In a humanoid's arms and neck, small servos twist the next section about its length. A ball bearing beside the servo takes the side loads. This part links horn, bearing and the next section's bracket. Heights are from the servo's face.

1. The horn's face is at 3 mm. It has four M2 threads on an 11 mm circle, 7 mm deep.
2. The bearing, 17 × 26 × 5 mm, sits in a fixed block from 2 to 7 mm, flush with the block's top. Its inner ring is 19.9 mm across at the face.
3. The bracket is 2 mm sheet. The same four M2 × 14 screws pass through bracket and hub into the horn.
4. The bracket must turn clear of the block and of the four M2 cap screws that hold it to the servo. Their heads stand on the block's top, from 7 to 9 mm.
5. Torque: 2 N m steadily, 4 N m at peak.
6. Twenty-five a year, pressed into the bearing before the servo is fitted.

The hub is a short turned spool of 6061-T6, with the journal cut first and the bolt circle drilled in a jig.

The journal is 17.01 mm in diameter for a light press fit. It is 4 mm long, from the horn's face to the top of the bearing. Above it a 19.5 mm flange rests on the inner ring and stays inside that ring's 19.9 mm face, so it can't rub on the outer ring. The flange is 3 mm thick and lifts the bracket 3 mm off the block, which leaves 1 mm over the heads of the block's screws.

Bracket and hub take up 9 mm of each screw, which leaves 5 mm in the horn.

The weak point is the small bolt circle. At 4 N m each screw must pass on 4 / (4 × 0.0055) = 182 N. If friction doesn't hold that, the hub slips until the screws bear on their 2.4 mm holes. This is to be tested at full torque.

The part in OpenSCAD (millimetres):

```openscad
// Twist hub. z = 0 is the horn's face, 3 mm above the servo's face; z points to the bracket.

$fn = 96;

proud = 3;
circle_d = 11;
bearing_bore = 17;    // ISO 15 sizes
bearing_land = 19.9;  // across the inner ring
clear = 2.4;          // ISO 273
TWIST_H = 10;
TWIST_T = 7;
eps = 0.01;

journal = TWIST_T - proud;
high = TWIST_H - proud;

r = (bearing_bore + 0.01) / 2;  // k6
land = bearing_land / 2 - 0.2;

module horn_holes() {
    for (a = [45, 135, 225, 315])
        rotate([0, 0, a])
            translate([circle_d / 2, 0, -eps])
                cylinder(d = clear, h = high + 2 * eps);
}

difference() {
    rotate_extrude()
        polygon([
            [2, 0], [r - 0.4, 0], [r, 0.4], [r, journal],
            [land, journal], [land, high], [2, high]
        ]);
    horn_holes();
}
```
